A 90 g satellite receiver has to sit just above deck height at the corner of a robot, and this part holds it there. With x across and y along from the robot's centre and z from the ground, the receiver is 74 mm across, centred at x = 174, y = -352 with its underside at z = 423, and has two M3 threads 40 mm apart along x; its lead drops at x = 184, y = -368, with a plug that needs a 16 mm opening. The support is the outer face, at x = 207.5, of a camera bracket, 3 mm of plastic that lies on the body's side up to z = 378, with M4 threads in the body behind it at z = 372, y = -286 and -260; a deck fills y above -310 between z = 410 and 415, out to x = 205, and a camera below reaches z = 388. Fifty a year, indoors and in plain sight.

The receiver hangs 66 mm beyond the nearer screw, so the sheet that carries it should stand on edge. I cut one piece of 2 mm stainless 304 and bend it once: an upright gusset lies against the camera bracket on the body's side, and its top folds inward as a shelf. At 90 g strength is no question. The gusset is there to keep the shelf from nodding as the robot moves.

The shelf's top is at z = 423 and it reaches in to x = 144, far enough for both M3 screws, while the receiver's round edge overhangs. It ends at y = -311, 1 mm short of the deck. The gusset passes outside the deck's edge with 2.5 mm to spare.

A 16 mm hole lets the plug through. The shelf's free corners have 20 mm radii, since people reach past them, and there is a slanted slot in the gusset. Polishing is the only finish.

The model, in CadQuery:

```python
"""Puck bracket. A shelf on a gusset, drawn where it sits."""

import cadquery as cq

HEAVY_T = 8
FRAME_TOP = 386
RING_UNDER = FRAME_TOP - HEAVY_T
POST, POST_X, POST_Y, LUG_H = 16, 195, 286, 12
FRAME_X = POST_X + POST / 2
MID_Z = 306
HIGH_Z = RING_UNDER - LUG_H / 2
SIDE_LUG_Y = (105, 260)
SKIN_T = 1.5
GASKET_GAP = 2
BODY_X = FRAME_X + SKIN_T
LID_Z = FRAME_TOP + GASKET_GAP
GROMMET_HOLE = 16
CORNER_T = 3
PUCK_AT = (174, -352)
PUCK_Z = 423
PUCK_PITCH = 40
SHELF_Y = (-380, -311)
PUCK_LEAD, SHELF_T = (10, -16), 2
CLEAR = {3: 3.4, 4: 4.5, 5: 5.5, 6: 6.6, 8: 9}

GUSSET_X = BODY_X + CORNER_T
CORNER_SCREWS = [(-POST_Y, MID_Z), (-POST_Y, HIGH_Z), (-SIDE_LUG_Y[1], HIGH_Z)]

fold = PUCK_Z - 2 * SHELF_T
gusset = (
    cq.Workplane("YZ")
    .workplane(offset=GUSSET_X)
    .polyline([
        (SHELF_Y[0], fold), (SHELF_Y[0], fold - 17), (SHELF_Y[1], HIGH_Z - 15), (8 - SIDE_LUG_Y[1], HIGH_Z - 12), (8 - SIDE_LUG_Y[1], RING_UNDER + 5),
        (-POST_Y, LID_Z + 8), (SHELF_Y[1], fold - 6), (SHELF_Y[1], fold),
    ])
    .close()
    .pushPoints(CORNER_SCREWS[1:])
    .circle(CLEAR[4] / 2)
    .pushPoints([(SHELF_Y[1] - 9, HIGH_Z + 8)])
    .slot2D(19, 5, 50)
    .extrude(SHELF_T)
)

shelf_w = SHELF_Y[1] - SHELF_Y[0]
shelf_mid = (SHELF_Y[0] + SHELF_Y[1]) / 2
bend_x = GUSSET_X - SHELF_T
bend = (
    cq.Workplane("XY", origin=(bend_x, 0, fold))
    .moveTo(1.5 * SHELF_T, shelf_mid)
    .rect(SHELF_T, shelf_w)
    .revolve(90, (0, 0, 0), (0, -1, 0))
)

tip_x = PUCK_AT[0] - 30
shelf = (
    cq.Workplane("XY", origin=(0, 0, PUCK_Z))
    .moveTo((tip_x + bend_x) / 2, shelf_mid)
    .rect(bend_x - tip_x, shelf_w)
    .extrude(-SHELF_T)
    .edges("|Z and <X")
    .fillet(20)
)
shelf = (
    shelf.cut(
        cq.Workplane("XY", origin=(0, 0, PUCK_Z))
        .pushPoints([(PUCK_AT[0] + i * PUCK_PITCH / 2, PUCK_AT[1]) for i in (-1, 1)])
        .circle(CLEAR[3] / 2)
        .extrude(-SHELF_T)
    )
    .cut(
        cq.Workplane("XY", origin=(0, 0, PUCK_Z))
        .moveTo(PUCK_AT[0] + PUCK_LEAD[0], PUCK_AT[1] + PUCK_LEAD[1])
        .circle(GROMMET_HOLE / 2)
        .extrude(-SHELF_T)
    )
)

result = gusset.union(bend).union(shelf)
```
